The front axle of a glazing robot hangs in a carrier that slides sideways under the chassis, and two identical cheeks, 120 a year, form the carrier's ends. From the axle's centre, two 50 mm guide bars pass through each cheek 220 mm to the rear, one 25 mm below and one 150 mm above, and an M12 bolt midway between them takes the shift cylinder's rod, with up to 19.5 kN. The axle tube is 70 mm across and must go in from below with its gearbox; its seats are joined to the cheek's inner face from 40 mm above the centre, over 98 mm to the front and to the rear of it, a cross plate joins the cheeks 123 mm ahead of it, and each cheek carries up to 11.5 kN of axle load over rough ground that may come within 85 mm of the axle's centre.

The cheek carries the axle load back to the guide bars. Over 220 mm, 11.5 kN makes a couple of 14.5 kN on bars 175 apart; with the direct load that is about 16 kN on a bar. In a 15 mm plate the bearing pressure is 16,000 / (50 × 15) = 21 MPa.

The shift cylinder sets the plate's thickness. This pulls the cheek sideways with 19.5 kN, 122 mm behind the end of the axle's seat, and bends it there to 19,500 × 122 / (270 × 15² / 6) = 235 MPa, while S355 yields at 355. A 12 mm plate would come to 367 MPa and stay bent. The 3 mm more lie on the outer face, so I ask the designers of the neighbouring pieces for guide bars that are 3 mm longer at each end, and for hood spacers on the cheeks that are 10 mm long instead of 13.

I cut it from S355 by laser, 388 x 270, and bore the two 50 mm holes to size through both cheeks in one setting, after the carrier is welded, because both cheeks must line up on the same bars. A 13.5 hole between them passes the rod's bolt.

The axle comes from below, so its way is an open notch, 76 wide, with a round top. It leaves 3 mm round the tube and 162 mm of plate above. The lower edge stays 70 below the axle's centre, clear of the ground limit. One upper corner is cut off at a slope, and three corners are rounded to 20.

The part in CadQuery (millimetres):

```python
"""Carrier cheek. x points forward and y up, from the ground below the rear axle; the front axle's centre lies at (1800, 230)."""

import cadquery as cq

CLEAR = {4: 4.5, 5: 5.5, 6: 6.6, 8: 9, 10: 11, 12: 13.5, 16: 17.5}
WHEELBASE, TYRE_R = 1800, 230
BAR_D = 50
BAR_X = 1580
BARS_Z = (205, 380)
SHIFT_Z = sum(BARS_Z) / 2
CHEEK_T = 15  # for the shift cylinder's sideways pull
CARRIER_X = (1535, 1923)
CARRIER_Z = (160, 430)
AXLE_TUBE = 70

(rear, front), (low, high) = CARRIER_X, CARRIER_Z
notch_d = AXLE_TUBE + 6

cheek = (
    cq.Workplane("XY")
    .polyline([(rear, low), (front, low), (front, high - 30), (front - 40, high), (rear, high)])
    .close()
    .extrude(CHEEK_T)
    .edges("|Z")
    .edges("<X or >Y")
    .fillet(20)
)

cheek = (
    cheek.faces(">Z")
    .workplane(origin=(0, 0, CHEEK_T))
    .pushPoints([(WHEELBASE, TYRE_R / 2)])
    .slot2D(TYRE_R + notch_d, notch_d, 90)
    .cutThruAll()
    .pushPoints([(BAR_X, z) for z in BARS_Z])
    .hole(BAR_D)
    .pushPoints([(BAR_X, SHIFT_Z)])
    .hole(CLEAR[12])
)

result = cheek
```
